Design one of 48 identical resistance elements, connected in series in an air-cooled bank.

**Electrical:** 1/48 ohm each, within 10% cold and hot. 64 A continuous, and 13.75 V across it for 1 s without damage. Keep the surface load under 0.5 W/cm².

**Mounting:** each end is threaded on a rod with a 14 mm insulating sleeve. The rods are fixed 250 mm apart. Steel spacers of 20 mm outside diameter clamp the ends and pass the current; insulating washers of 32 mm diameter also sit there. Elements repeat every 17 mm along the rods, with at least 4 mm of air between them.

**Room:** up to 30 mm wide along the airflow, and 20 mm past each rod's centre.

It heats by some 380 K between rods that stay put. 96,000 a year, so cost matters.

With FeCrAl at 1.42 µΩm, a 24 × 1 mm ribbon needs about 350 mm for 1/48 ohm, yet the rods are 250 mm apart. I bend the surplus into four crests at 35 mm pitch. That puts 357 mm between the rods: 0.021 ohm. The waves also flex as the hot ribbon grows; a straight one would bow into its neighbour.

- **Heat:** 86 W over 178 cm² is 0.48 W/cm², just under the limit.
- **Fault:** 9 kJ into 61 g adds about 320 K, which FeCrAl bears.
- **Air gap:** identical waves nest, and on the 70° flanks 17 × cos 70° − 1 = 4.8 mm is left.

A strip bender forms it from oxidised coil, one bend at a time, with 7 mm radii on the waves, 5 mm at their roots and straights between. The ends are flat, with 15 mm holes. The oxide insulates, so both faces of each end are ground bright where the spacers press.

The model, in CadQuery:

```python
"""Element. FeCrAl ribbon, 24 mm2 and 0.021 ohm: 48 in series give 1 ohm. The waves take up its growth when hot.
It keeps the dark oxide of its anneal, but for the contact faces, which are ground bright and run at about 190 C."""

from math import cos, radians, sin, tan
import cadquery as cq

ROD_Y = 125
STACK_HOLE = 15
RIBBON_W, RIBBON_T, RIBBON_END = 24, 1, 12
CRESTS, WAVE_PITCH, FLANK, WAVE_R, ROOT_R = 4, 35, 70, 7, 5
WAVE_START, TROUGH = 37.5, 9                        # the first trough: from the rod at -x, and below the flat ends


def ribbon_bends(side):
    """The ribbon's bends at a height above its middle line, from the rod at -x to the rod at +x:
    the start, middle and end of each arc."""
    slope, level, first = tan(radians(FLANK)), RIBBON_T / 2, WAVE_START - ROD_Y
    low = TROUGH + WAVE_R * (1 / cos(radians(FLANK)) - 1)   # where two flanks would meet
    high = slope * WAVE_PITCH / 2 - low
    last = first + CRESTS * WAVE_PITCH
    root = low / slope + ROOT_R * tan(radians(FLANK / 2))   # from the outer troughs to the root centres

    # centre, radius (negative in a trough), and the ribbon's tilt before and after the bend
    bends = [(first - root, level - ROOT_R, ROOT_R, 0, FLANK)]
    for i in range(2 * CRESTS + 1):
        x = first + i * WAVE_PITCH / 2
        if i % 2:
            bends.append((x, level + high - WAVE_R / cos(radians(FLANK)), WAVE_R, -FLANK, FLANK))
        else:
            bends.append((x, level - TROUGH + WAVE_R, -WAVE_R, FLANK, -FLANK))
    bends.append((last + root, level - ROOT_R, ROOT_R, -FLANK, 0))

    return [
        [(x + (r + side) * sin(radians(a)), z + (r + side) * cos(radians(a))) for a in (a0, (a0 + a1) / 2, a1)]
        for x, z, r, a0, a1 in bends
    ]


end = ROD_Y + RIBBON_END
profile = cq.Workplane("XZ").moveTo(-end, RIBBON_T)
for start, middle, stop in ribbon_bends(RIBBON_T / 2):
    profile = profile.lineTo(*start).threePointArc(middle, stop)
profile = profile.lineTo(end, RIBBON_T).lineTo(end, 0)
for start, middle, stop in reversed(ribbon_bends(-RIBBON_T / 2)):
    profile = profile.lineTo(*stop).threePointArc(middle, start)
element = profile.lineTo(-end, 0).close().extrude(RIBBON_W / 2, both=True)

holes = cq.Workplane("XY").rarray(2 * ROD_Y, 1, 2, 1).circle(STACK_HOLE / 2).extrude(RIBBON_T)

result = element.cut(holes)
```
